- Robot forearm: carries the wrist and its two motors.
- Datum: roll axis, at the roll reducer's end face; x forward, y left, z up.
- Reducer: 142 outside, twelve M5 and, at the top, a 4 mm dowel on 132. The elbow ends at x = -6.
- Guard tube: takes the motors' leads through the reducer; bore 29, flange 42 x 3, let into the forearm at x = 0.
- Bend axis: x = 667. Left: reducer, 72 spigot, 93 flange seated at y = 51, eight M5 and, at the rear, a 4 mm dowel on 82. Right: bearing 85 x 10, outer face y = -57; seal 80 x 8 inboard.
- Wrist: 68 wide at the axis, 100 beyond; sweeps radius 119.
- Motors: 60 square, 118 long, lying across. Plates at y = 51, x = 417 and y = -51, x = 317; M5 at 106 x 40.
- Covers: seats y = ±66. M4 at z = ±49, x = 182 to 612 by 107.5; at z = 0, x = 76 and 718.
- Cable clamp: x = 182, y = -18, two M5 48 apart. Earth: M6.
- Load: 850 N·m at the rear in an emergency stop. IP65.
- 600 yearly.

The motors lie across and reach from one side to the other, so both sides need long windows. That makes the forearm a box with open flanks and a fork at its end: a cored sand casting in A356, aged to T6.

It begins 150 round at the reducer and becomes nearly square, 132 wide over the cover seats and 123 high. Top and bottom walls are 6 mm. Simple bending under 850 N·m reaches 13 MPa at the windows, when the forearm is rolled a quarter turn. Upright, a shear of about 1.1 kN also bends the strips above and below the windows, to about 50 MPa even without the bars. A356-T6 yields at about 165 MPa, so casting sets the wall, not strength.

A recess 5 deep centres it on the reducer. Two bars behind each motor plate, 12 x 15, run into the windows' thick rims, which feed them with metal.

Inside the fork the cheeks stand 104 apart for the wrist's 100, and their bosses come in to 72 round its 68. The crotch has a radius of 128, which clears the sweep by 9.

The right cheek's bores are all larger than the left one's 72. One tool can pass through and finish both seats in line.

The part in CadQuery (millimetres):

```python
"""Forearm. Its origin lies on the roll axis, 178 behind the brief's datum: x here is the brief's x plus 178.
J4 is the roll axis, J5 the bend axis and J6 the tool's."""

import math
import cadquery as cq

FOREARM_LENGTH = 845
DRAFT, STOCK, LEAD_IN = 1.5, 3, 0.5
RING_PLAY = 0.02  # a ball bearing's standing ring slides: H7 or g6
SQUEEZED, GROOVE_WIDTH = 0.8, 1.4  # any O-ring's groove, in cords
PITCH = {3: 0.5, 4: 0.7, 5: 0.8, 6: 1, 8: 1.25, 10: 1.5, 12: 1.75}
TAP_DRILL = {3: 2.5, 4: 3.3, 5: 4.2, 6: 5, 8: 6.8, 10: 8.5, 12: 10.2}
POINT = 1 / math.tan(math.radians(59))  # a 118 degree drill point's length over its radius
WAYS = {"+X": ((1, 0, 0), (0, 1, 0)), "-X": ((-1, 0, 0), (0, -1, 0)), "+Y": ((0, 1, 0), (-1, 0, 0)),
        "-Y": ((0, -1, 0), (1, 0, 0)), "+Z": ((0, 0, 1), (1, 0, 0)), "-Z": ((0, 0, -1), (1, 0, 0))}
CENTRE = [(0, 0)]


class Holes:
    """Drilled or reamed holes that enter a face; tapped if thread gives a depth."""

    def __init__(self, face, points, d, depth, thread=0):
        self.face, self.points, self.d, self.depth, self.thread = face, points, d, depth, thread


class Bore:
    """A round seat sunk into a face, with a lead-in chamfer."""

    def __init__(self, face, d, depth, lead=0):
        self.face, self.d, self.depth, self.lead = face, d, depth, lead


def facing(way, x=0, y=0, z=0):
    """The plane through a point that looks along +X, -Y and so on."""
    normal, x_dir = WAYS[way]
    return cq.Plane(origin=(x, y, z), xDir=x_dir, normal=normal)


def raised(face, height):
    """A plane parallel to a face, height above it."""
    return cq.Plane(origin=face.origin + face.zDir * height, xDir=face.xDir, normal=face.zDir)


def polar(r, angle):
    return r * math.cos(math.radians(angle)), r * math.sin(math.radians(angle))


def circle_of(count, diameter, start=0):
    return [polar(diameter / 2, start + 360 * k / count) for k in range(count)]


def corners_of(width, height):
    return [(i * width / 2, j * height / 2) for i in (-1, 1) for j in (-1, 1)]


def tapped(face, points, size, thread, run_out=3):
    """A run-out of two pitches takes a bottoming tap; it keeps a hole blind in a wall that seals."""
    return Holes(face, points, size, thread + run_out * PITCH[size], thread)


def sealed_pilot(face, d, depth, cord):
    """The step of a thin O-ring, and the pilot bore behind it."""
    step = Bore(face, d + 2 * GROOVE_WIDTH * cord, SQUEEZED * cord)
    return [step, Bore(raised(face, -step.depth), d, depth, LEAD_IN)]


def centred(width, height, r, x=0, y=0):
    return cq.Sketch().push([(x, y)]).rect(width, height).reset().vertices().fillet(r).reset()


def stadium(on, x0, x1, r):
    """A slot along x between two centres."""
    return cq.Workplane(on).center((x0 + x1) / 2, 0).slot2D(x1 - x0 + 2 * r, 2 * r)


def spun(profile):
    """A solid of revolution about Z, from corners (radius, height)."""
    return cq.Workplane("XZ").polyline(profile).close().revolve(360, (0, 0, 0), (0, 1, 0)).val()


def prism(sketch, on, height):
    """A sketch raised from a plane."""
    return cq.Workplane(on).placeSketch(sketch).extrude(height)


def drill(body, *patterns):
    for holes in patterns:
        core = (TAP_DRILL[holes.d] if holes.thread else holes.d) / 2
        profile = [(0, 0), (holes.d / 2, 0)]
        if holes.thread:
            profile += [(holes.d / 2, -holes.thread), (core, -holes.thread)]
        tool = spun([*profile, (core, -holes.depth), (0, -holes.depth - POINT * core)])
        body = body.cut(cq.Workplane(holes.face).pushPoints(holes.points).eachpoint(lambda loc: tool.moved(loc), True))
    return body


def bore(body, *seats):
    for seat in seats:
        r, lead = seat.d / 2, seat.lead
        mouth = [(r + lead, 0), (r, -lead)] if lead else [(r, 0)]
        tool = spun([(0, 0), *mouth, (r, -seat.depth), (0, -seat.depth)])
        body = body.cut(cq.Workplane(obj=tool.moved(seat.face.location)))
    return body


def oval(half_a, half_b, fullness, lean=0):
    """A section with a along x and b along y: 2 is an ellipse, 10 nearly square. lean drafts it away from x = 0."""
    slope = math.tan(math.radians(lean))
    points = []
    for k in range(13):
        t = math.pi / 2 * k / 12
        r = (math.sin(t) ** fullness + abs(math.cos(t)) ** fullness) ** (-1 / fullness)
        a = half_a * r * math.sin(t)
        points.append(cq.Vector(a, (half_b - a * slope) * r * math.cos(t)))
    first, last = (points[1] - points[0]).Length, (points[-1] - points[-2]).Length
    edges = []
    for i, j in ((1, 1), (1, -1), (-1, -1), (-1, 1)):
        ways = [cq.Vector(i * first, -j * slope * first), cq.Vector(0, -j * last)]
        edges.append(cq.Edge.makeSpline([cq.Vector(i * p.x, j * p.y) for p in points], tangents=ways,
                                        parameters=list(range(13)), scale=False))
    return cq.Wire.assembleEdges(edges)


CLAMP_AXIS, CLAMP_APART = 18, 48  # the height of the cable clamp's axis and the distance between its screws
J4_R = 75
J4_OUT_X = 178
J4_OUT_D = 142
J4_OUT_CIRCLE = 132
J4_OUT_POINTS = circle_of(12, J4_OUT_CIRCLE, 15)
J5_CENTRES = 250
J6_CENTRES = 350
J5_PLATE_POINTS = corners_of(106, 40)
J5_MOTOR_Y = 51
J5_MOTOR_FACE, J6_MOTOR_FACE = facing("+Y", FOREARM_LENGTH - J5_CENTRES, J5_MOTOR_Y), facing("-Y", FOREARM_LENGTH - J6_CENTRES, -J5_MOTOR_Y)
FOREARM_REAR, FOREARM_WALL, SIDE_Y, CHEEK_Y, CHEEK_BOSS_Y, CROTCH_R = 173, 6, 66, 52, 36, 128
FOREARM_ROWS = [(FOREARM_REAR - STOCK, J4_R, J4_R, 2), (200, J4_R, 74.5, 2.05), (240, 70.5, 67.5, 3.1), (275, 70, 63.5, 6),
                (310, 70, 62, 9.3), (345, 70, 61.5, 10), (380, 70, 61.5, 10)]  # x, half width, half height, fullness
COVER_REAR = 305
COVER_R = 55
COVER_TIPS = [(COVER_REAR - 51, 0), (FOREARM_LENGTH + 51, 0)]  # a screw in each round end
COVER_POINTS = [(360 + 107.5 * k, z) for k in range(5) for z in (-49, 49)] + COVER_TIPS
WINDOW = (315, 655, 41)  # centres and half height of the side windows
BAR_WIDTH, BAR_DEPTH, BAR_STOCK, BARS_AT = 12, 15, 4, sorted({x for x, _ in J5_PLATE_POINTS})
CHEEK_FLANK = [(48.5, CHEEK_BOSS_Y), (54, 46), (60, CHEEK_Y)]  # of the bosses inside the fork: radius and y
J5_SEAT_Y = 51
J5_FLANGE = 93
J5_SPIGOT = 72
J5_CASE_CIRCLE = 82
J5_CORD = 1
J5_CASE_POINTS = circle_of(8, J5_CASE_CIRCLE, 22.5)
STUB_BEARING, STUB_SEAL, STUB_BEARING_END, STUB_FLOAT = (65, 85, 10), (65, 80, 8), 57, 0.5  # 6813; the reducer alone locates the wrist along J5
SIDES = [facing("-Y", y=-SIDE_Y), cq.Plane(origin=(0, SIDE_Y, 0), xDir=(1, 0, 0), normal=(0, 1, 0))]
COVER_HOLES = [tapped(side, COVER_POINTS, 4, 7.2, run_out=2) for side in SIDES]
STUB_FACE, J5_FACE = facing("-Y", FOREARM_LENGTH, -STUB_BEARING_END), facing("+Y", FOREARM_LENGTH, J5_SEAT_Y)
CHEEK_RECESSES = [Bore(raised(face, SIDE_Y - y), d, SIDE_Y - y)
                  for face, y, d in ((STUB_FACE, STUB_BEARING_END, STUB_BEARING[1] + 5), (J5_FACE, J5_SEAT_Y, J5_FLANGE + 1))]
STUB_SEAL_FACE = raised(STUB_FACE, -STUB_BEARING[2] - STUB_FLOAT)
STUB_SEATS = [Bore(STUB_FACE, STUB_BEARING[1] + RING_PLAY, STUB_BEARING[2] + STUB_FLOAT, LEAD_IN), Bore(STUB_SEAL_FACE, *STUB_SEAL[1:], LEAD_IN),
              Bore(raised(STUB_SEAL_FACE, -STUB_SEAL[2]), J5_SPIGOT + 2, 3.5)]
J5_CASE_SEATS = sealed_pilot(J5_FACE, J5_SPIGOT, J5_SEAT_Y - CHEEK_BOSS_Y, J5_CORD)
J5_CASE_HOLES = tapped(J5_FACE, J5_CASE_POINTS, 5, 11.2, run_out=2)
EARTH_PAD, FOREARM_EARTH_HOLE = (36, 20, 7, -7), tapped(facing("-Y", 712, -57, -27), CENTRE, 6, 11)  # under the right cover
J5_PLATE_HOLES, J6_PLATE_HOLES = (tapped(face, J5_PLATE_POINTS, 5, 11, run_out=2) for face in (J5_MOTOR_FACE, J6_MOTOR_FACE))
FOREARM_HOLDER_HOLES = Holes(cq.Plane(origin=(360, -CLAMP_AXIS, 0), xDir=(0, 0, 1), normal=(0, 1, 0)),
                             [(-CLAMP_APART / 2, 0), (CLAMP_APART / 2, 0)], 5, 15, 13)  # on a bar
J4_TUBE = (33, 29, 92, 42, 3)  # outside, bore, rear end, flange, its thickness; the motors' plugs pass through it
FOREARM_FACE = facing("-X", FOREARM_REAR)
FOREARM_SEATS = [Bore(FOREARM_FACE, J4_OUT_D, J4_OUT_X - FOREARM_REAR, LEAD_IN), Bore(facing("-X", J4_OUT_X), J4_TUBE[3] + 0.2, J4_TUBE[4], LEAD_IN)]
J4_OUT_HOLES = tapped(facing("-X", J4_OUT_X), J4_OUT_POINTS, 5, 12.5)


def zero_hole(face, depth=8, d=4):
    """Each joint has one on either side; a two-pin gauge enters both only at the axis' zero. It begins 2 above a cast face."""
    return Holes(raised(face, 2), CENTRE, d, depth + 2)


FOREARM_ZEROS = [zero_hole(facing("+Y", 186, J4_R + 0.5)), zero_hole(facing("+Z", FOREARM_LENGTH, -50, 60))]
DOWEL_LENGTH, DOWEL_FIT = {3: 8, 4: 8, 6: 12, 8: 16}, 0.02


def dowel(face, circle, angle, d):
    """The tight hole of a diamond pin, which is pressed half its length into the piece behind its face."""
    return Holes(face, [polar(circle / 2, angle)], d - DOWEL_FIT, DOWEL_LENGTH[d] / 2 + 1)


J4_OUT_DOWEL = dowel(J4_OUT_HOLES.face, J4_OUT_CIRCLE, 90, 4)
J5_CASE_DOWEL = dowel(J5_FACE, J5_CASE_CIRCLE, 0, 4)


def forearm_body(wall, end):
    """Round at J4 and nearly square along the covers, as far as x = end."""
    sections = [oval(a - wall, b - wall, n, DRAFT).moved(facing("+X", x).location) for x, a, b, n in FOREARM_ROWS]
    body = cq.Workplane(obj=cq.Solid.makeLoft(sections))
    last = FOREARM_ROWS[-1][0]
    return body.union(cq.Workplane(facing("+X", last)).add(body.faces(">X").val()).extrude(end - last))


def forearm_blank():
    body = forearm_body(0, FOREARM_LENGTH)
    upper = cq.Solid.makeBox(10, 200, 100, cq.Vector(FOREARM_LENGTH - 5, -100, 0))
    half = body.faces(">X").val().intersect(upper).Faces()[0]
    return body.union(cq.Workplane("XY", origin=(FOREARM_LENGTH, 0, 0)).add(half).revolve(180, (0, 0, 0), (0, 1, 0)))


def forearm_hollow():
    """The hollow with its side windows and the bars under the motor plates and the cable clamp."""
    x0, x1, half = WINDOW
    rear, front = J4_OUT_X + 19, FOREARM_LENGTH - CROTCH_R - 12
    clamp = FOREARM_HOLDER_HOLES.face.origin
    hollow = (
        forearm_body(FOREARM_WALL, 720)
        .intersect(prism(centred(front - rear, 2 * (SIDE_Y - 12), 10, (rear + front) / 2), facing("+Z", z=-80), 160))
        .union(stadium(facing("-Y"), x0, x1, half + 1.5).extrude(100, both=True, taper=DRAFT))
        .union(cq.Workplane(facing("+X", 140)).circle(15).extrude(62))
    )
    for side in (-1, 1):
        hollow = hollow.union(stadium(facing("-Y", y=side * 78 + 19), x1 - 20, FOREARM_LENGTH, half - 2).extrude(38))
    for motor in (J5_MOTOR_FACE, J6_MOTOR_FACE):
        for x in BARS_AT:
            section = centred(BAR_WIDTH, BAR_DEPTH + BAR_STOCK, 2, motor.origin.x + x, raised(motor, (BAR_STOCK - BAR_DEPTH) / 2).origin.y)
            hollow = hollow.cut(prism(section, facing("+Z", z=-60), 120))
    return hollow.cut(prism(centred(14, 10, 2, clamp.x, clamp.y - 5), facing("+Z", z=-60), 120))


def forearm_gap():
    """The fork's gap."""
    profile = [(0, 59), (33, 59), (33, CHEEK_BOSS_Y), *CHEEK_FLANK, (92, CHEEK_Y - 0.5), (CROTCH_R - 1, 45)]
    corners = [*profile, (CROTCH_R + 1, 0), *[(r, -y) for r, y in reversed(profile)]]
    sketch = cq.Sketch().polygon([*corners, corners[0]])
    for r, rounding in ((92, 40), (CROTCH_R - 1, 16)):
        both = cq.selectors.BoxSelector((r - 0.5, -100, -1), (r + 0.5, 100, 1))
        sketch = sketch.vertices(both).fillet(rounding).reset()
    return cq.Workplane("XY", origin=(FOREARM_LENGTH, 0, 0)).placeSketch(sketch).revolve(360, (0, 0, 0), (0, 1, 0))


part = forearm_blank().cut(forearm_hollow()).cut(forearm_gap())
part = part.cut(cq.Workplane(FOREARM_FACE).circle(80).extrude(2 * STOCK))
for side in SIDES:
    part = part.cut(stadium(side, COVER_REAR, FOREARM_LENGTH + 10, COVER_R + 2).extrude(2 * STOCK))
for motor in (J5_MOTOR_FACE, J6_MOTOR_FACE):
    part = part.cut(prism(centred(132, 70, 7), motor, BAR_STOCK + 1))
part = part.cut(prism(centred(*EARTH_PAD), FOREARM_EARTH_HOLE.face, 3))
part = bore(part, *FOREARM_SEATS, *CHEEK_RECESSES, *STUB_SEATS, *J5_CASE_SEATS)
part = drill(part, J4_OUT_HOLES, *COVER_HOLES, J5_CASE_HOLES, J5_PLATE_HOLES, J6_PLATE_HOLES, FOREARM_EARTH_HOLE, FOREARM_HOLDER_HOLES)
part = drill(part, J4_OUT_DOWEL, J5_CASE_DOWEL, *FOREARM_ZEROS)

result = part
```
